Background: a robot's cables lie in a loop between its fixed base and the table that turns above. This cover closes the front half of that space.

- Datum: the base's axis and underside; angles from straight ahead, anticlockwise from above.
- The base has a round rim of 820 mm diameter, standing on a ledge 95 mm up.
- Five M6 threads enter the rim radially, 108 mm up, at −80°, −35°, 8°, 45° and 80°.
- Above the cover, the table's rim is 308 mm up. It turns and must not be touched.
- A stop block hangs under the table, inside the cover, and turns with it. It reaches down to 275 mm and out to 406.5 mm radius, and must not be touched either.
- Neighbouring covers begin at 90.2° on each side.
- Fitters must be able to take it off without unplugging any cable.
- It keeps out knocks and dirt and carries no load. The hall is hosed down.
- Quantity: 1,500 a year.

Nothing can be fixed to the turning table, so the cover has to stand up from screws along its lower edge. A curved sheet is stiff enough for that. I choose 1.9 mm DC01 steel, laser cut flat at about 1,290 × 206 mm with its five holes, rolled to 410 mm inside radius and powder coated.

It runs from 97 to 303 mm above the datum. That leaves 2 mm over the ledge and 5 mm under the table. The stop block passes 3.5 mm inside the sheet, so the top edge has to be checked for that gap after fitting and after any hard knock, before the table turns.

The span is 179.6°. Being just under a half circle, it pulls straight off to the front past the rim and the cable loop; a longer wrap would hook behind them. It also leaves about 3 mm to each neighbour. The 6.6 mm holes give the M6 screws a little play for the rolled shape.

The part in CadQuery (millimetres):

```python
"""Front drum."""

import math
import cadquery as cq

CLEAR = {3: 3.4, 4: 4.5, 5: 5.5, 6: 6.6, 8: 9, 10: 11, 12: 13.5, 16: 17.5, 24: 25}
DRUM_R, DRUM_T, DRUM_Z0, DRUM_Z1, DRUM_SCREW_Z = 410, 1.9, 97, 303, 108
DRUM_FRONT = dict(span=179.6, screws=(-80, -35, 8, 45, 80))


def polar(r, angle):
    return r * math.cos(math.radians(angle)), r * math.sin(math.radians(angle))


def radial(r, angle, z):
    """A work plane on a cylinder about z, looking outward."""
    return cq.Plane(origin=(*polar(r, angle), z), xDir=(0, 0, 1), normal=(*polar(1, angle), 0))


def band(r0, r1, z0, z1, start, span):
    """A part of a ring about z."""
    return (
        cq.Workplane("XZ")
        .moveTo(r0, z0)
        .rect(r1 - r0, z1 - z0, centered=False)
        .revolve(span, (0, 0, 0), (0, 1, 0))
        .rotate((0, 0, 0), (0, 0, 1), start)
    )


def drum_panel(span, screws):
    panel = band(DRUM_R, DRUM_R + DRUM_T, DRUM_Z0, DRUM_Z1, -span / 2, span)
    for angle in screws:
        hole = cq.Workplane(radial(DRUM_R, angle, DRUM_SCREW_Z)).circle(CLEAR[6] / 2).extrude(5, both=True)
        panel = panel.cut(hole)
    return panel


result = drum_panel(**DRUM_FRONT)
```
